The right wheel drive of our floor robot needs its inner case half, the one facing the middle of the machine. Measure from the wheel axis: u rearward, v up, and w inward from the joint face.

The outer half's gear room runs from u −29.5 to 55.5 and v −29.5 to 29.5, half-round at the front, with its upper rear corner sloping from (12, 29.5) to (55.5, 17). Round it lies a groove 0.9 wide and 1.4 deep. Four 2.9 mm screws enter the outer half at (−12, 32), (24, 32), (75, −4.5) and (20, −34.5).

Yours to hold: a 608 bearing (22 × 7) on the axis from w 7.5, loaded with up to 40 N; a 4 mm pin at u 35.5, v 0, ending at w 11.5; and half each of a 27.7 × 38 motor (u from 57.5, with a nose 10 mm across and 2 mm long before it and a 24 mm encoder behind it, whose socket, 8.2 mm wide, stands up to v −4) and a 9 × 4 worm bearing (u 20.2 to 24.2), both along v −23, w 0. Gear hubs reach w 7.3. Keep dust out. We build 10,000 a year.

With two bearings on one axle, the halves must line up and must not squeeze the bearings endwise. A lip 0.8 mm thick and 1.2 mm high enters the other half's groove and locates the cover. The bearing seat is 7.3 mm deep for a 7 mm bearing, which leaves 0.3 mm of end play for moulding and axle tolerances.

Injection-moulded glass-filled nylon gives stiff 2 mm walls. The bearing seat is bored afterwards, 0.03 mm under size, because the moulded bore would vary too much for a press fit.

The axle does not pass through this side, so the bearing's housing is closed by a floor 1.8 mm thick, and the pin's hole is blind too. That keeps dust off the grease. Half beds carry the motor and the worm's bearing; the bearing has a shoulder at each end for the thrust. The flange is 2 mm thick with 3.3 mm clearance holes for the four screws. Two of their heads would lack room beside a plain wall: a head is up to 5.6 mm across, but the wall would stand only 2.7 mm from the screw's axis at (−12, 32), where the head would foul it by 0.1 mm, and 2.8 mm at (75, −4.5), where it would touch. So both walls have a recess 6.2 mm across round the screw, from w 2 inward and open at the top; it clears the largest head by 0.3 mm all round and leaves at least 1.5 mm of wall.

The model, in CadQuery:

```python
"""Right gear cover."""

import math
import cadquery as cq

WALL = 2.0
DRAFT = 0.6
CLEAR = 3.3
BOSS = 6.4
SEAT_PRESS = 0.03
MODULE = 1
GEAR_TEETH = 54
PINION_TEETH = 17
WORM_WHEEL_TEETH = 36
WORM_PITCH_D = 10
IDLER_U = MODULE * (GEAR_TEETH + PINION_TEETH) / 2
WORM_V = -(MODULE * WORM_WHEEL_TEETH + WORM_PITCH_D) / 2
WORM_BEARING = (4, 9, 4, 5.6)  # 684: bore, outside, width, inner ring
WORM_SHOULDER = -11.3
MOTOR_U = 57.5
MOTOR_D = 27.7
MOTOR_L = 38
CASE_IN = 7.5
AXLE_BEARING = (8, 22, 7, 12.5)  # 608
PILOT_D = 27
END_PLAY = 0.3
IDLER_PIN = (4, 11.5)  # diameter, end
CASE_SCREWS = [(-12, 32), (24, 32), (75, -4.5), (20, -34.5)]
ROOF = CASE_IN + WALL


def slope(angle):
    return math.tan(math.radians(angle))


def level(z):
    return cq.Workplane("XY", origin=(0, 0, z))


def case_outline(grow=0):
    """The room of the gears, in u and v."""
    front, r = MOTOR_U - WALL + grow, MODULE * GEAR_TEETH / 2 + 2.5 + grow
    corners = [
        (-r, -r, r - 0.01),
        (front, -r, 2 + grow),
        (front, 17 + grow, 13 + grow),
        (12 + grow / 2, r, 20),
        (-r, r, r - 0.01),
    ]
    sketch = cq.Sketch().polygon([(u, v) for u, v, _ in corners + corners[:1]])
    for u, v, radius in corners:
        sketch = sketch.reset().vertices(cq.selectors.NearestToPointSelector((u, v, 0))).fillet(radius)
    return sketch.reset()


def worm_cylinder(d, start, end):
    """A cylinder round the axis of the worm and the motor."""
    return cq.Workplane("YZ", origin=(start, WORM_V, 0)).circle(d / 2).extrude(end - start)


def motor_cradle(grow):
    """One half of the motor's bed along u, and with grow the wall round it."""
    ends = (
        cq.Workplane("XY", origin=(MOTOR_U + MOTOR_L / 2 + 0.1, -20, 0))
        .rect(MOTOR_L + 0.5 + 2 * grow, 80 + 2 * grow)
        .extrude(20, taper=DRAFT)
    )
    return worm_cylinder(MOTOR_D + 2 * grow, 0, 120).intersect(ends)


# gear housing, with the hub of the axle bearing rising from its roof in a fillet
_, outside, width, _ = AXLE_BEARING
cover = (
    level(0)
    .placeSketch(case_outline(WALL))
    .extrude(ROOF, taper=DRAFT)
    .faces(">Z")
    .edges()
    .fillet(1.5 * WALL)
)
hub = level(ROOF).circle((PILOT_D - 0.8) / 2).extrude(width + 2.8 - WALL, taper=DRAFT)
reach = PILOT_D / 2 + 0.5
cover = (
    cover.union(hub)
    .edges(cq.selectors.BoxSelector((-reach, -reach, ROOF - 0.1), (reach, reach, ROOF + 0.1), boundingbox=True))
    .fillet(WALL / 2)
)

# motor cradle and flange
cover = (
    cover.union(motor_cradle(WALL))
    .union(level(0).pushPoints(CASE_SCREWS).circle((BOSS + 1.6) / 2).extrude(WALL))
    .union(
        level(0)
        .polyline([
            (MOTOR_U - 4, 6),
            (MOTOR_U - 4, WORM_V),
            (MOTOR_U + MOTOR_L, WORM_V + 15),
            (CASE_SCREWS[2][0] + 2, -1),
        ])
        .close()
        .extrude(WALL)
    )
)

# gear room
room = (
    level(0)
    .placeSketch(case_outline())
    .extrude(CASE_IN, taper=DRAFT)
    .faces(">Z")
    .edges()
    .fillet(WALL / 2)
)
cover = cover.cut(room)

# half of the seat of the worm's bearing, with a shoulder at each end; it is cored from outside
u1 = IDLER_U + WORM_SHOULDER
u0 = u1 - WORM_BEARING[2]
r = WORM_BEARING[1] / 2
block = (
    level(0)
    .moveTo(u0 - 1.5, WORM_V - 7.2)
    .rect(u1 - u0 + 3.1, r + 8.4, centered=False)
    .extrude(CASE_IN + 1, taper=-DRAFT)
)
core = (
    level(ROOF)
    .moveTo(u0 + 0.2, WORM_V - r)
    .rect(u1 - u0 - 0.3, 2 * r - 0.5, centered=False)
    .extrude(-(ROOF - r - 1.8), taper=DRAFT)
)
cover = (
    cover.union(block)
    .cut(core)
    .cut(worm_cylinder(2 * r, u0, u1))
    .cut(worm_cylinder(2 * r - 1.4, u0 - 2, u1 + 2))
)

# room of the motor, with the openings for its shaft and encoder
motor = motor_cradle(0).faces("<X").edges("not %LINE").fillet(0.9)  # under the can's own radius
motor_end = MOTOR_U + MOTOR_L
cover = (
    cover.cut(motor)
    .cut(worm_cylinder(10.2, MOTOR_U - WALL - 1, MOTOR_U))
    .cut(worm_cylinder(24.4, motor_end, motor_end + 4))
    .cut(cq.Workplane("XY").box(4, 20, 8.4, centered=(False, False, True)).translate((motor_end, WORM_V, 0)))
)

# bored press seat of the axle bearing, with a lead-in
seat_r = (outside - SEAT_PRESS) / 2
depth = width + END_PLAY
seat = (
    cq.Workplane("XZ", origin=(0, 0, CASE_IN))
    .polyline([(0, 0), (seat_r + 0.3, 0), (seat_r, 0.8), (seat_r, depth), (0, depth)])
    .close()
    .revolve(360, (0, 0), (0, 1))
)
cover = cover.cut(seat).cut(level(CASE_IN).circle(17 / 2).extrude(width + 1))

# boss of the idler pin
boss_h = IDLER_PIN[1] + 2 - (CASE_IN + 1)
cover = cover.union(
    level(CASE_IN + 1).center(IDLER_U, 0).circle(8 / 2 + boss_h * slope(DRAFT)).extrude(boss_h, taper=DRAFT)
).cut(
    level(CASE_IN).center(IDLER_U, 0).circle((IDLER_PIN[0] - 0.04) / 2).extrude(IDLER_PIN[1] + END_PLAY - CASE_IN)
)

# case screws
cover = cover.cut(level(0).pushPoints(CASE_SCREWS).circle(CLEAR / 2).extrude(WALL))
for u, v in CASE_SCREWS[::2]:  # room for the two screw heads that stand close to a wall
    cover = cover.cut(level(WALL).center(u, v).circle(6.2 / 2).extrude(CASE_IN, taper=-DRAFT))

# locating lip
lip = (
    level(-1.2)
    .placeSketch(case_outline(0.8))
    .extrude(1.2 + 0.01)
    .cut(level(-2).placeSketch(case_outline(-0.01)).extrude(4))
    .intersect(level(-2).moveTo(-40, -40).rect(IDLER_U + 50, 80, centered=False).extrude(4))
)

result = cover.union(lip)
```
